This shaft carries the rotor of a conveyor drum's motor and drives the first gear. Datum: the rotor side of the front bearing.

- Front bearing: 20 mm bore, 14 mm wide, in front of the datum. It is fitted from the gear end.
- Rear bearing: 15 mm bore, 11 mm wide, starting 109 mm behind the datum.
- Rotor core: 25 mm bore, pressed on from 22 to 97 mm behind.
- Driven gear: 51 teeth, module 1, 20°, profile shift -0.5, axis 32.5 mm away. Its teeth lie from 30.5 to 44.5 mm in front.
- The gear end turns in a blind hole 22 mm wide that ends 48 mm in front.
- Torque: 4.24 N m all day, 11.1 N m peak, both ways, at up to 1,800 rpm. At the peak the teeth push with 1.7 kN.
- Lubrication: oil splash.
- 600 a year.

The centre distance leaves 65 - 51 = 14 teeth for the pinion. Its root is only 12.5 mm across, too small for a separate pinion on a keyed shaft, so the teeth are cut into the shaft itself. A shift of +0.5 balances the gear's and keeps so few teeth from being undercut.

The tips measure 16.8 mm, so the 20 mm bearing slides over them to its shoulder. The pinion is 15.5 mm wide and overlaps the gear at both ends.

Behind the teeth, the hob runs out over a 12.4 mm neck and the cone that rises to the bearing seat. The neck is the weakest section: 1.7 kN at 11.5 mm gives 19.6 N m, or 105 MPa in bending. The peak torque adds 30 MPa of shear, which makes 117 MPa together (von Mises). Fillets of 1.2 mm ease the steps.

16MnCr5 is turned, hobbed, case hardened and ground, for hard flanks over a tough core. The plain 25.03 mm body grips the rotor core, and its ends are the shoulders for both bearings.

CAD program (FreeCAD, mm):

```python
"""Rotor shaft."""

from math import acos, cos, degrees, pi, radians, sin, tan

import FreeCAD as App
import Part
from FreeCAD import Vector

DRIVE_BORE = 20
DRIVE_W = 14
JOURNAL = 15
ROTOR_SEAT_W = 11
ROTOR_FIT = 0.03
DRIVE_FIT, JOURNAL_FIT = (d + 0.01 for d in (DRIVE_BORE, JOURNAL))  # m5
MODULE_1 = 1
ROTOR_TEETH = 14
SHIFT_1 = 0.5
BACKLASH = 0.06
ROTOR_SHAFT_D, ROTOR_SPAN, ROTOR_NOSE, ROTOR_TIP_D, ROTOR_PINION_W = 25, 109, -45.5, 16.8, 15.5
RUN_OUT_D, RUN_OUT_R, RUN_OUT_Z = 12.4, 1.2, -26  # the hob runs out over this neck, on the cone that rises to the journal
TEETH_END = ROTOR_NOSE + ROTOR_PINION_W
ROOT_END = TEETH_END + (ROTOR_TIP_D - RUN_OUT_D) / 2


def polar(r, angle):
    return Vector(r * cos(radians(angle)), r * sin(radians(angle)), 0)


def half_section(*corners):
    """Face to revolve about Z. A corner is (diameter, z), or (diameter, z, "chamfer" or "fillet", size)."""
    points = [Vector(d / 2, 0, z) for d, z, *_ in corners]
    starts, ends, blends = [], [], []
    for i, (p, corner) in enumerate(zip(points, corners)):
        start, end, edge = p, p, None
        if len(corner) == 4:
            blend, size = corner[2:]
            back = (points[i - 1] - p).normalize()
            ahead = (points[(i + 1) % len(points)] - p).normalize()
            half = back.getAngle(ahead) / 2
            length = size / tan(half) if blend == "fillet" else size
            start, end = p + back * length, p + ahead * length
            if blend == "fillet":
                middle = p + (back + ahead).normalize() * (size / sin(half) - size)
                edge = Part.Arc(start, middle, end).toShape()
            else:
                edge = Part.makeLine(start, end)
        starts.append(start)
        ends.append(end)
        blends.append(edge)
    edges = []
    for i, edge in enumerate(blends):
        edges.append(Part.makeLine(ends[i - 1], starts[i]))
        if edge:
            edges.append(edge)
    return Part.Face(Part.Wire(edges))


def gear_outline(module, teeth, shift=0, tip_d=None, root_d=None, backlash=BACKLASH):
    """Involute teeth of 20 degrees, the first one on +X."""
    base = module * teeth / 2 * cos(radians(20))
    tip = (tip_d or module * (teeth + 2 + 2 * shift)) / 2
    root = (root_d or module * (teeth - 2.5 + 2 * shift)) / 2
    half = (pi / 2 + 2 * shift * tan(radians(20)) - backlash / module) / teeth + tan(radians(20)) - radians(20)
    start = max(base, root)
    radii = [start + (tip - start) * (k / 4) ** 1.5 for k in range(5)]
    flank = [(r, degrees(half - tan(acos(base / r)) + acos(base / r))) for r in radii]
    foot, land, pitch = flank[0][1], flank[-1][1], 360 / teeth
    edges = []
    for k in range(teeth):
        turn = k * pitch
        rise = Part.BSplineCurve()
        rise.interpolate([polar(r, turn - angle) for r, angle in flank])
        fall = Part.BSplineCurve()
        fall.interpolate([polar(r, turn + angle) for r, angle in reversed(flank)])
        if root < base:
            edges.append(Part.makeLine(polar(root, turn - foot), polar(base, turn - foot)))
        edges.append(rise.toShape())
        edges.append(Part.Arc(polar(tip, turn - land), polar(tip, turn), polar(tip, turn + land)).toShape())
        edges.append(fall.toShape())
        if root < base:
            edges.append(Part.makeLine(polar(base, turn + foot), polar(root, turn + foot)))
        edges.append(Part.Arc(polar(root, turn + foot), polar(root, turn + pitch / 2),
                              polar(root, turn + pitch - foot)).toShape())
    return Part.Face(Part.Wire(edges))


body, end = ROTOR_SHAFT_D + ROTOR_FIT, ROTOR_SPAN + ROTOR_SEAT_W
shaft = half_section(
    (0, ROTOR_NOSE), (ROTOR_TIP_D, ROTOR_NOSE, "chamfer", 0.5), (ROTOR_TIP_D, TEETH_END),
    (RUN_OUT_D, ROOT_END, "fillet", RUN_OUT_R), (RUN_OUT_D, RUN_OUT_Z, "fillet", RUN_OUT_R),
    (DRIVE_FIT, -DRIVE_W), (DRIVE_FIT, 0), (body, 0, "chamfer", 0.5), (body, ROTOR_SPAN, "chamfer", 0.5),
    (JOURNAL_FIT, ROTOR_SPAN), (JOURNAL_FIT, end, "chamfer", 0.5), (0, end)
).revolve(Vector(0, 0, 0), Vector(0, 0, 1), 360)
# the seam of the turned faces lies in a tooth gap
shaft = shaft.rotated(Vector(0, 0, 0), Vector(0, 0, 1), 180 / ROTOR_TEETH)

teeth = gear_outline(MODULE_1, ROTOR_TEETH, SHIFT_1).extrude(Vector(0, 0, ROOT_END - ROTOR_NOSE))
gaps = Part.makeCylinder(DRIVE_BORE, ROOT_END - ROTOR_NOSE).cut(teeth)
shaft = shaft.cut(gaps.translated(Vector(0, 0, ROTOR_NOSE)))

result = shaft
Part.show(result)
```
